This is the guard beside a patient's head and shoulders on the right of a nursing bed, 300 a year. Datum is the middle of the guard's carrier, at a level 1 mm above the mattress's top; x runs toward the foot. A carrier bolts to the inner face with M6 screws at x = ±109 and heights of -40, 30 and 58 mm. Two 30 mm aluminium tubes stand inside at x = ±109, pushed in from below up to a height of 122 mm, and help it withstand 500 N outward at the top. Keypads of 92 x 124 mm, whose sides lean 7 degrees toward the foot, sit on both faces at (-25, 195), each on a 3 mm plate over a gasket squeezed to 0.8 mm, drawn together by four M3 screws. The outer face also takes a 56 mm angle dial, 6 mm thick, at (244, 66), with two 8 mm snap pegs 16 mm above and below its middle, and a 1 mm inlay of 364 x 100 mm at (9, 33). A cable comes in through a 10 mm hole in the inner face at (0, 18). The headboard's face is at x = -315, and the gap to it may be 60 mm at most. Toward the foot stands the next guard, which doesn't rise with the backrest as this one does: with the backrest flat, its near end is rounded to 81 mm about (418, 10), and its top steps up at 45 degrees from (708, 188) to (814, 294). The backrest turns about (639, -115). At least 25 mm must stay between the two guards at every backrest angle, up to 73 degrees. The top must stand at least 220 mm above the mattress, and no opening may pass a 120 mm cylinder.

At 300 a year a large injection mould is hard to pay for, so the guard is a rotation-moulded polypropylene hollow, drilled afterwards in a jig. Its 3 mm wall is soft, so the inner tubes take the load over from it below the windows. They set the thickness: 40 mm leaves 34 between the skins, and 32.5 behind the inlay.

It reaches 289 mm above the datum, and its head end at x = -261 leaves 54 mm along the bed. Its slanted foot end passes the next guard with about 34 mm at the closest. Two windows serve as handholds. They are 103 and 98 mm high, too low for the cylinder. Edges are rounded to 17 mm, which suits both the process and the patient.

The keypads' recesses are 5.3 mm deep: 3 for the plate, 0.8 for the gasket and 1.5 for the keypad. Four moulded tunnels tie the skins together there, so the screws can't squeeze them. The lower edge has two 30.5 mm holes for the tubes.

The part in FreeCAD (millimetres):

```python
"""Head rail right, from the datum: x runs toward the foot and y up. z = 0 is the middle of its thickness, and +z the outer face."""

import math
import FreeCAD as App
import Part
from FreeCAD import Vector

RIGHT, LEFT = -1, 1
SIDES = (RIGHT, LEFT)


def plus(a, b):
    return a[0] + b[0], a[1] + b[1]


TUNNEL_DRAFT = 1
STIFFENER_D = 30
STIFFENER_HOLE = 30.5
STIFFENER_X = 109
STIFFENER_SUNK = 12
HEAD_STIFFENER = (-75, 122)
RAIL_SCREW_Z = (-40, 30, 58)
RAIL_SCREWS = [(end * STIFFENER_X, z) for end in SIDES for z in RAIL_SCREW_Z]
NUT_HOLE = 9
RAIL_T = 40
RAIL_EDGE = 17
SHELL = 3
RECESS = 1.5
TRIM_PLAY = 1
MELT_R = 1.5  # what the melt fills in the corner behind a deep recess
SCREEN_AT = (4, 188)
MODULE_TUNNEL = 7
HEAD_RAIL = [(-261, -87, 95), (245, -87, 60), (317, 68, 55), (183, 289, 80), (-261, 289, 95)]
HEAD_WINDOWS = [[(-218, 140, 22), (-103, 140, 18), (-93, 243, 18), (-218, 243, 50)], [(42, 149, 18), (217, 149, 16), (158, 247, 40), (57, 247, 16)]]
HEAD_INLAY, HEAD_INLAY_AT = (364, 100, 42), (9, 33)
KEYPAD = (92, 124, 16)
KEYPAD_AT = (-25, 195)
KEYPAD_SKEW = 7
KEYPAD_PLATE_T = 3
KEYPAD_SCREWS = [(x * 26 + z * 5, z * 42) for x in SIDES for z in SIDES]
DIAL_D, DIAL_AT, DIAL_T = 56, (244, 66), 6
DIAL_PEGS = [(0, z * 16) for z in SIDES]
SNAP_PEG = 8
CABLE_HOLE = 10
CABLE_ENTRY = (0, 18)
MODULE_HOLE = 25
COVER_UP = 0.8


def rounded(corners, grow=0):
    """A polygon with a radius at each corner. The corners run counterclockwise."""
    arcs = []
    for i, (x, y, radius) in enumerate(corners):
        corner = Vector(x, y, 0)
        before = Vector(*corners[i - 1][:2], 0)
        after = Vector(*corners[(i + 1) % len(corners)][:2], 0)
        first, last = [Vector(d.y, -d.x, 0).normalize() for d in (corner - before, after - corner)]
        middle = first + last
        centre = corner - middle * (radius / (1 + first.dot(last)))
        middle.normalize()
        arcs.append([centre + way * (radius + grow) for way in (first, middle, last)])
    edges = []
    for arc, following in zip(arcs, arcs[1:] + arcs[:1]):
        edges.append(Part.Arc(*arc).toShape())
        edges.append(Part.LineSegment(arc[2], following[0]).toShape())
    return Part.Wire(edges)


def panel(size, centre, grow=0):
    x, y = size[0] / 2, size[1] / 2
    return rounded([(*plus(centre, corner), size[2]) for corner in ((-x, -y), (x, -y), (x, y), (-x, y))], grow)


def prism(outline, z, height):
    return Part.Face(outline).translated(Vector(0, 0, z)).extrude(Vector(0, 0, height))


def moulding(outline, windows, thickness, edge, recesses, inset, tunnels=()):
    """The outside of a hollow moulding or, with inset, the room in it. A recess is (outline for a growth, face, depth), a tunnel from skin to skin (place, diameter)."""
    half = thickness / 2 - inset
    body = prism(rounded(outline, -inset), -half, 2 * half)
    body = body.cut([prism(rounded(window, inset), -half, 2 * half) for window in windows])
    body = body.makeFillet(edge - inset, [e for e in body.Edges if abs(abs(e.CenterOfMass.z) - half) < 1e-4])
    for shape, face, depth in recesses:
        contour = shape(inset + TRIM_PLAY)
        level = face * (half - depth)
        recess = prism(contour, level, face * (depth + 10))
        if inset:
            recess = recess.makeFillet(inset - 0.1, [e for e in recess.Edges if abs(e.CenterOfMass.z - level) < 1e-4])
        body = body.cut(recess)
        if inset and depth > inset + MELT_R:
            rim = contour.translated(Vector(0, 0, face * half))
            body = body.makeFillet(MELT_R, [e for e in body.Edges if all(v.distToShape(rim)[0] < 1e-4 for v in e.Vertexes)])
    for place, diameter in tunnels:
        waist = diameter / 2 + inset
        mouth = waist + thickness * math.tan(math.radians(TUNNEL_DRAFT))
        body = body.cut([Part.makeCone(waist, mouth, thickness, Vector(*place, 0), Vector(0, 0, face)) for face in SIDES])
    return body


def hollow(outside, holes, wall=SHELL):
    """Holes are (place, face, depth of that face from the middle plane, diameter)."""
    shell = outside(0).cut(outside(wall))
    for place, face, level, diameter in holes:
        shell = shell.cut(Part.makeCylinder(diameter / 2, 4 * wall, Vector(*place, face * level - 2 * wall)))
    return shell


def keypad_outline(grow=0, centre=KEYPAD_AT):
    half, high, skew = KEYPAD[0] / 2, KEYPAD[1] / 2, KEYPAD[1] / 2 * math.tan(math.radians(KEYPAD_SKEW))
    return rounded([(*plus(centre, corner), KEYPAD[2]) for corner in ((-half - skew, -high), (half - skew, -high), (half + skew, high), (-half + skew, high))], grow)


def disc(diameter, centre, grow=0):
    return Part.Wire([Part.makeCircle(diameter / 2 + grow, Vector(*centre, 0))])


KEYPAD_FIXINGS, DIAL_FIXINGS = ([plus(centre, place) for place in places] for centre, places in ((KEYPAD_AT, KEYPAD_SCREWS), (DIAL_AT, DIAL_PEGS)))
KEYPAD_SUNK = RECESS + KEYPAD_PLATE_T + COVER_UP
STIFFENER_OFF = RAIL_T / 2 - SHELL - STIFFENER_D / 2  # from the rail's middle plane: the tubes lie on its inner skin


def head_rail_outside(side, inset):
    recesses = [
        (lambda grow: panel(HEAD_INLAY, HEAD_INLAY_AT, grow), -side, RECESS),
        (lambda grow: disc(DIAL_D, DIAL_AT, grow), -side, DIAL_T),
        *[(keypad_outline, face, KEYPAD_SUNK) for face in SIDES],
    ]
    return moulding(HEAD_RAIL, HEAD_WINDOWS, RAIL_T, RAIL_EDGE, recesses, inset, [(place, MODULE_TUNNEL) for place in KEYPAD_FIXINGS])


def fixing_holes(side):
    return [(place, side, RAIL_T / 2, NUT_HOLE) for place in RAIL_SCREWS]


def head_rail_holes(side):
    wiring = [(CABLE_ENTRY, side, RAIL_T / 2, CABLE_HOLE)] + [(KEYPAD_AT, face, RAIL_T / 2 - KEYPAD_SUNK, MODULE_HOLE) for face in (1, -1)]
    return fixing_holes(side) + wiring + [(place, -side, RAIL_T / 2 - DIAL_T, SNAP_PEG) for place in DIAL_FIXINGS]


def stiffener_mouths(side, span):
    """Where the tubes go in through the rail's lower edge."""
    return [Vector(end * STIFFENER_X, span[0] - STIFFENER_SUNK, side * STIFFENER_OFF) for end in SIDES]


span = HEAD_STIFFENER
side = RIGHT

rail = hollow(lambda inset: head_rail_outside(side, inset), head_rail_holes(side))
for mouth in stiffener_mouths(side, span):
    # starts a little outside the rail's edge
    rail = rail.cut(Part.makeCylinder(STIFFENER_HOLE / 2, RAIL_EDGE + 2 * SHELL, mouth - Vector(0, SHELL, 0), Vector(0, 1, 0)))

result = rail
Part.show(result)
```
